This housing turns on a robot's foot and carries the shoulder joint. Datum: the gear's output face on the vertical axis; z up, x toward the shoulder.

The drive enters from below as one unit. Its flange, 192 mm across, seats at z 28 with 16 M6 screws on a circle of 182. Above that the gear is 170 across and the motor 168. Electronics end at z 207, and a cover closes the top at z 215, with four M4 screws at x 76.6, y ±53.6 and x −78.4, y ±78.4. Two legs at x −104, z 201 to 212, bring the electronics' heat.

The shoulder's hub is 176 across and 20 long. Its axis lies along x at z 113, and its far face is at x 121. It has 24 radial M6 threads at mid-length and, midway between the two uppermost, a 5 mm pin standing 6 proud. A 1.5 mm elastic band covers the screws.

Peaks: 1,560 N m about x, 1,534 about z. IP54. 200 a year.

A drum with a neck at right angles, hollow throughout, is a casting's shape. It is sand cast in A356 round one core, with walls of 7 mm in the drum and 15.5 mm in the neck, and 1.5° of draft. Turning leaves 3.5 mm round the drive's flange, below the seat that takes the load. In a plain ring of the drum the peak gives 1,560,000 / (π × 96.5² × 7) = 8 MPa; the neck's opening raises that, but leaves ample strength.

The drive hangs on an inner ring, from z 28 to 48, thick enough for M6 threads 12 mm deep. Its bore of 170 H7 centres the gear and lets the motor pass.

Opposite the neck the drum is flattened and has eight milled cooling grooves, 6 wide and 4 to 6 deep, with 5 to 6 mm of wall behind them. The heat legs meet a milled face there.

The neck's socket fits the hub closely, so its 24 countersunk screws draw the wall onto it and friction carries the torque. The pin gets an open slot of 5.4 mm and only lines up the holes.

The part in build123d (millimetres):

```python
"""Base joint housing."""

import math
from dataclasses import dataclass, replace
from functools import cache
from build123d import *

@dataclass(frozen=True)
class Shaft:
    """The hollow rotor shaft and all that sits on it"""

    journal: int
    nose: int  # keyed ends
    bore: int
    bearing: int  # outer diameter
    seal: int
    nose_seal: int
    key: int
    tube: int  # the cable tube's journal
    tube_bore: int
    tube_m: int
    tube_bearing: int
    posts: int  # circle of the carrier's posts and of the board's screws
    board: int
    pad: tuple  # under the power stage: from x, to x, width
    socket_room: tuple  # in the carrier, behind the pad: length, width
    standoff: int  # under the cable bridge
    ties: tuple  # x on the bridge, toward the cable tube and toward the branch
    socket_y: int = 0  # the middle of the motor's socket
    pegs: tuple = ()  # of the board's Mega-Fit sockets: x, y, angle


@dataclass(frozen=True)
class Size:
    """One joint size. z runs from the output face to the cover, x toward the branch."""

    gear: int  # frame size of the strain wave gear
    ratio: int
    shaft: Shaft
    # drum
    r: int
    length: int
    cover: int
    nose: int  # round stretch ahead of the finned back
    branch: int  # z of the branch's axis
    fins: int
    fin_pitch: int
    fin_gap: int
    fin_depth: int
    cover_m: int
    # walls
    wall: int
    rim: int
    # gear with its crossed roller bearing
    flange_d: int
    flange_z: int
    seat: int
    flange_pcd: int
    flange_m: int
    flange_screw: int
    screws: int
    body_d: int
    cup_z: int  # the flexspline's bottom
    gear_end: int
    pitch_d: int
    teeth_w: int
    out_d: int
    out_w: int
    out_pcd: int
    out_m: int
    out_screw: int
    # output hub
    hub_d: int
    hub_h: int
    hub_web: int
    hub_screw: int
    hub_screws: int
    # motor and brake
    stator_d: int
    stator_bore: int
    stack: int
    overhang: float
    rotor_bore: int
    case_d: int
    case_pcd: int
    case_m: int
    case_screw: int
    lead_slot: int
    shield_t: int
    brake_d: int
    brake_h: int
    wing: int  # width of the board carrier at the finned back
    cover_skin: float = 2.5
    case_wall: int = 11  # from the gear to the rim of the front bearing's seat
    tuck: int = 0  # the front end winding reaches so far over that seat, in a groove
    housed_as: object = None  # a smaller size whose drum it has; its brake then lies in a pot of the end shield, inside the rotor

    @property
    def drum(self):
        """The size whose hub, band, cable tube, board carrier and cover it takes."""
        return self.housed_as or self

    @property
    def ring_end(self):
        """End of the tapped ring that the gear is screwed to."""
        return self.seat + 3 * self.flange_m + 2

    @property
    def stack_z(self):
        return self.gear_end + self.case_wall - self.tuck + 1 + self.overhang

    @property
    def case_end(self):
        return self.stack_z + self.stack + self.overhang + 1 + PILOT

    @property
    def bearing_z(self):
        """Front faces of the rotor's two bearings."""
        return self.gear_end + self.case_wall - BEARING_W + WAVE_H, self.brake_z - SPACER_W - BEARING_W

    @property
    def shield_end(self):
        return self.case_end + self.shield_t

    @property
    def brake_z(self):
        return self.drum.shield_end

    @property
    def brake_end(self):
        return self.brake_z + self.brake_h

    @property
    def key_z(self):
        """Middles of the keys for wave generator and brake disc."""
        return self.gear_end - 10, self.brake_z + self.brake_h / 2

    @property
    def reader_z(self):
        return self.brake_end + POST_H

    @property
    def carrier_z(self):
        return self.reader_z + BOARD_T

    @property
    def board_z(self):
        return self.carrier_z + CARRIER_T + BOARD_GAP

    @property
    def bridge_z(self):
        return self.board_z + BOARD_T + self.shaft.standoff

    @property
    def tube_ends(self):
        return -self.hub_web - PANEL_NUT[self.shaft.tube_m][2] - 1, round(self.board_z + 1)

    @property
    def leg_x(self):
        """Outer face of the board carrier's legs."""
        return round(self.rim - BACK * self.r + FILLER_T, 1)

    @property
    def filler_z(self):
        """Where these legs face the housing's milled rim."""
        return self.length - self.rim - 1, self.length - COVER_LIP - 1.4

    @property
    def neck_r(self):
        return self.r - 0.5

    @property
    def hub_seat_r(self):
        """Radius of the radial screws' sunk heads, under the band."""
        return self.neck_r - BAND_T - HEAD_SUNK


BEARING_W = 7
PILOT = 2
WAVE_H = 1
SPACER_W = 3
POST_H = 10
BOARD_T = 1.6
CARRIER_T = 4
BOARD_GAP = 0.8
FILLER_T = 0.7
DOWEL_SLOT = 5.4
JOINT_GAP = 1
BAND_T = 1.5
HEAD_SUNK = 0.4
BACK, BACK_HALF, FACET_X = 1.18, 0.48, 0.66  # the drum's finned back, in radii
DRAFT, CAST_R = 1.5, 2.5
WIDE = Shaft(journal=40, nose=35, bore=26, bearing=52, seal=50, nose_seal=42, key=4, tube=25, tube_bore=18, tube_m=22, tube_bearing=32,
             posts=68, board=112, pad=(-40, -17, 40), socket_room=(14, 28), standoff=25, ties=(0, 40), pegs=((0, -44, 180), (44, 0, 270), (-44, 0, 90)))
LARGE = Size(gear=50, ratio=160, shaft=WIDE,
             r=100, length=215, cover=10, nose=25, branch=113, fins=8, fin_pitch=12, fin_gap=6, fin_depth=5, cover_m=4, wall=7, rim=13,
             flange_d=192, flange_z=8, seat=28, flange_pcd=182, flange_m=6, flange_screw=30, screws=16, body_d=170, cup_z=14, gear_end=80, pitch_d=127, teeth_w=22,
             out_d=148, out_w=23, out_pcd=116, out_m=8, out_screw=25, hub_d=176, hub_h=20, hub_web=13, hub_screw=20, hub_screws=24,
             stator_d=150, stator_bore=116, stack=25, overhang=6.5, rotor_bore=98, case_d=168, case_pcd=159, case_m=4, case_screw=70,
             lead_slot=12, shield_t=7, brake_d=104, brake_h=22, wing=80)
SHOULDER = replace(LARGE, gear=58, housed_as=LARGE,
                   seat=88, flange_screw=90, cup_z=17, gear_end=93, pitch_d=147, teeth_w=25, out_d=156, out_w=17,
                   stack=36, rotor_bore=102, case_screw=80, shield_t=5, brake_d=94)


@dataclass(frozen=True)
class Link:
    """A link's tube."""

    length: int  # axis to axis
    d: int
    wall: int
    spigot: int
    clamps: tuple  # hose clamps, from the first axis
    skews: tuple  # of each clamp, toward its loop of conduit
    lift: int  # the hose's axis above the tube

    @property
    def bore_r(self):
        """Of the tube's bored ends."""
        return self.d / 2 - self.wall + BORING

    @property
    def spigot_r(self):
        return self.bore_r - BOND_GAP


@dataclass(frozen=True)
class Branch:
    """What leaves a drum sideways: a collar for a link's tube or, without one, the neck for the next joint."""

    r: float
    reach: int
    link: Link = None
    bevel: int = 1


BOND_GAP, BORING, SPIGOT_WALL = 0.2, 0.5, 9
LAND_L, LAND_H = 6, 0.15  # a land at each end of the bond centres the spigot
J1_NECK = Branch(LARGE.neck_r, 121)
PITCH = {3: 0.5, 4: 0.7, 5: 0.8, 6: 1, 8: 1.25, 12: 1.75, 16: 2}
SUNK_HEAD = 2.24  # ISO 10642, in thread diameters
PANEL_NUT = {16: (1, 19, 2.5), 20: (1.5, 24, 3), 22: (1, 25, 3), 25: (1.5, 32, 6)}  # pitch, flats, thickness
DRILL_POINT = 140
UP = (Align.CENTER, Align.CENTER, Align.MIN)
X = Vector(1, 0, 0)
Z = Vector(0, 0, 1)
FLIP = Rot(180, 0, 0)


def tan(angle):
    return math.tan(math.radians(angle))


def polar(r, angle):
    return r * math.cos(math.radians(angle)), r * math.sin(math.radians(angle))


def corners(sketch, *points):
    """The vertices of a sketch that lie at the given points."""
    return [v for v in sketch.vertices() if any(math.dist((v.X, v.Y), p) < 1e-4 for p in points)]


def anticlockwise(points):
    points = list(points)
    area = sum(a[0] * b[1] - b[0] * a[1] for a, b in zip(points, points[1:] + points[:1]))
    return points if area > 0 else points[::-1]


def half_section(*points):
    """Half the section of a round piece, from (diameter, z) or (diameter, z, chamfer)."""
    with BuildSketch() as section:
        Polygon(*anticlockwise((p[0] / 2, p[1]) for p in points), align=None)
        for d, z, size in (p for p in points if len(p) == 3):
            chamfer(corners(section, (d / 2, z)), size)
    return Plane.XZ * section.sketch


def ring_section(bore, d, z0, z1, edge=0):
    """Half the section of a plain ring, with its outer edges broken by edge."""
    broken = (edge,) if edge else ()
    return half_section((bore, z0), (d, z0, *broken), (d, z1, *broken), (bore, z1))


def tapped_hole(m, depth):
    """A blind thread down from each current location; the core hole runs two pitches on."""
    core, bottom = m - PITCH[m], depth + 2 * PITCH[m]
    tip = bottom + core / 2 / tan(DRILL_POINT / 2)
    outline = [(0, 0), (m / 2, 0), (m / 2, depth), (core / 2, depth), (core / 2, bottom), (0, tip)]
    add(Solid.revolve(Face(Wire.make_polygon([(r, 0, -z) for r, z in outline])), 360, Axis.Z), mode=Mode.SUBTRACT)


def radial(r, z, count):
    """Places round the z axis that face outward, half a step off the x axis."""
    return [Rot(0, 0, 360 * (k + 0.5) / count) * Pos(r, 0, z) * Rot(0, 90, 0) for k in range(count)]


@cache
def drum_outline(size, inset=0, flatter=0):
    """A drum's section: round toward the branch; opposite, two facets and a back that is crowned by the draft."""
    r = size.r - inset
    slide = inset * tan(22.5)
    shoulder, back = (-FACET_X * size.r + slide, r), (-BACK * size.r + inset + flatter, BACK_HALF * size.r - slide + flatter)
    crown = (back[0] - back[1] * tan(DRAFT), 0)
    with BuildSketch() as outline:
        with BuildLine():
            ThreePointArc((0, -r), (r, 0), (0, r))
            Polyline((0, r), shoulder, back, crown, (back[0], -back[1]), (shoulder[0], -r), (0, -r))
        make_face()
        fillet(corners(outline, shoulder, (shoulder[0], -r)), size.r / 2 - inset)
        fillet(corners(outline, back, (back[0], -back[1])), max(size.r / 4 - inset, 9))
    return outline.sketch


def fin_places(size):
    return [(k - (size.fins - 1) / 2) * size.fin_pitch for k in range(size.fins)]


def fin_grooves(size, corner_r=0):
    """The grooves between the fins, seen along the axis."""
    with BuildSketch() as grooves:
        with Locations(*[(-BACK * size.r, y) for y in fin_places(size)]):
            Rectangle(2 * size.fin_depth, size.fin_gap)
        if corner_r:
            fillet(grooves.vertices(), corner_r)
    return grooves.sketch


def cover_screws(size):
    facet = (1 + FACET_X) * size.r / math.sqrt(2)
    return [polar(r - size.rim / 2, side * angle) for r, angle in ((size.r, 35), (facet, 135)) for side in (-1, 1)]


def branch_plane(z):
    """Looks along a drum's branch; its x is the drum's axis."""
    return Plane((0, 0, z), x_dir=Z, z_dir=X)


def drafted_slab(z0, z1, half_width):
    """All between two levels, which hold at half_width and fall away from the parting plane y = 0 by the draft."""
    rise, far = half_width * tan(DRAFT), 2 * half_width
    with BuildPart() as slab:
        with BuildSketch(Plane.YZ):
            Polygon((0, z0 - rise), (far, z0 + rise), (far, z1 - rise), (0, z1 + rise), (-far, z1 - rise), (-far, z0 + rise), align=None)
        extrude(amount=2 * far, both=True)
    return slab.part


def branch_body(branch):
    """A branch along z, solid: a collar with its spigot, or a plain neck."""
    d, link = 2 * branch.r, branch.link
    with BuildPart() as body:
        if link:
            end, spigot, land = branch.reach + link.spigot, 2 * link.spigot_r, 2 * (link.spigot_r + LAND_H)
            revolve(half_section((0, 0), (d, 0), (d, branch.reach, branch.bevel), (land, branch.reach), (land, branch.reach + LAND_L), (spigot, branch.reach + LAND_L),
                                 (spigot, end, 1), (0, end)))
        else:
            Cylinder(branch.r, branch.reach, align=UP)
    return body.part


def collar_room(branch, wall, past=1):
    """The cored room of a collar and its spigot, along z."""
    d, bore = 2 * (branch.r - wall), 2 * (branch.link.spigot_r - SPIGOT_WALL)
    throat, end = branch.reach - wall, branch.reach + branch.link.spigot + past
    with BuildPart() as room:
        revolve(half_section((0, 0), (d, 0), (d, throat - (d - bore) / 2), (bore, throat), (bore, end), (0, end)))
    return room.part


def drum_room(size, z0, z1):
    with BuildPart() as drum:
        extrude(Pos(0, 0, z0) * drum_outline(size, size.wall, size.fin_depth - 1), z1 - z0)  # thicker behind the fins
        fillet(drum.edges().group_by(Axis.Z)[0] + drum.edges().group_by(Axis.Z)[-1], CAST_R)
    return drum.part


def front_room(size):
    """The shoulder's ring lies deep in its drum; ahead of it, the finned back is cored out round the gear"""
    return drum_room(size, size.nose + 2 + size.wall, size.seat - 3)


@cache
def housing_room(size, branch):
    """The cored room between the gear's ring and the cover's rim"""
    height = size.length - size.rim - 1 - size.ring_end
    with BuildPart() as room:
        with Locations(branch_plane(size.branch)):
            if branch.link:
                add(collar_room(branch, size.wall))
            else:
                Cylinder(size.hub_d / 2 - 4, branch.reach - size.hub_h, align=UP)
        if size is SHOULDER:  # the ring runs on across the collar's mouth
            Cylinder(size.r, size.ring_end, align=UP, mode=Mode.SUBTRACT)
        else:
            with Locations((0, 0, size.ring_end)):
                Box(6 * size.r, 3 * size.r, height, align=UP, mode=Mode.INTERSECT)
        add(drum_room(size, size.ring_end, size.ring_end + height))
    return room.part


def radial_hole(size):
    """Bore and countersink for a screw that holds a hub in its neck."""
    return size.flange_m + 0.2, SUNK_HEAD * size.flange_m + 2 * HEAD_SUNK


def dowel_slot_depth(size):
    return (size.hub_h + DOWEL_SLOT) / 2 + 0.3


@cache
def hub_socket(size):
    """What a neck is cut to, down from its face on z = 0: bore H7 for the output hub, seat of the band, radial holes, and an open slot for the hub's dowel."""
    bore, sink = radial_hole(size)
    with BuildPart() as hole:
        revolve(half_section((0, 0.3), (sink + 0.6, 0.3), (bore, (bore - sink) / 2), (bore, -size.hub_screw), (0, -size.hub_screw)))
    with BuildPart() as cuts:
        revolve(half_section((0, 0), (size.hub_d + 1, 0), (size.hub_d, -0.5), (size.hub_d, -size.hub_h), (0, -size.hub_h)))
        revolve(ring_section(2 * (size.neck_r - BAND_T), 2 * size.r + 1, -size.hub_h, 0))
        with Locations(*radial(size.neck_r - BAND_T, -size.hub_h / 2, size.hub_screws)):
            add(hole.part)
        if size is LARGE:
            Box(size.r, DOWEL_SLOT, dowel_slot_depth(size), align=(Align.MIN, Align.CENTER, Align.MAX))
    return cuts.part


COVER_LIP = 2
size = LARGE
branch = J1_NECK

with BuildPart() as housing:
    extrude(drum_outline(size), size.length)
    add(drafted_slab(size.nose + 2, 2 * size.length, size.r), mode=Mode.INTERSECT)
    with Locations((0, 0, JOINT_GAP)):
        Cylinder(size.r, size.ring_end, align=UP)
    with Locations(branch_plane(size.branch)):
        add(branch_body(branch))
    add(housing_room(size, branch), mode=Mode.SUBTRACT)
    if size is SHOULDER:
        add(front_room(size), mode=Mode.SUBTRACT)
    # seat of the gear, bore H7
    skirt = size.flange_d + 1
    revolve(half_section((0, 0), (skirt, 0), (skirt, size.seat), (size.body_d, size.seat, 0.5), (size.body_d, size.ring_end + 1), (0, size.ring_end + 1)), mode=Mode.SUBTRACT)
    with Locations(Pos(0, 0, size.seat) * FLIP), PolarLocations(size.flange_pcd / 2, size.screws, 180 / size.screws):
        tapped_hole(size.flange_m, 2 * size.flange_m)
    # opening under the cover
    extrude(Pos(0, 0, size.length) * drum_outline(size, size.rim), -size.rim - 2, mode=Mode.SUBTRACT)
    with Locations(*[(x, y, size.length) for x, y in cover_screws(size)]):
        tapped_hole(size.cover_m, 2 * size.cover_m + 1)
    extrude(fin_grooves(size), size.length, mode=Mode.SUBTRACT)
    if not branch.link:
        with Locations(branch_plane(size.branch).offset(branch.reach)):
            add(hub_socket(size), mode=Mode.SUBTRACT)

result = housing.part
```
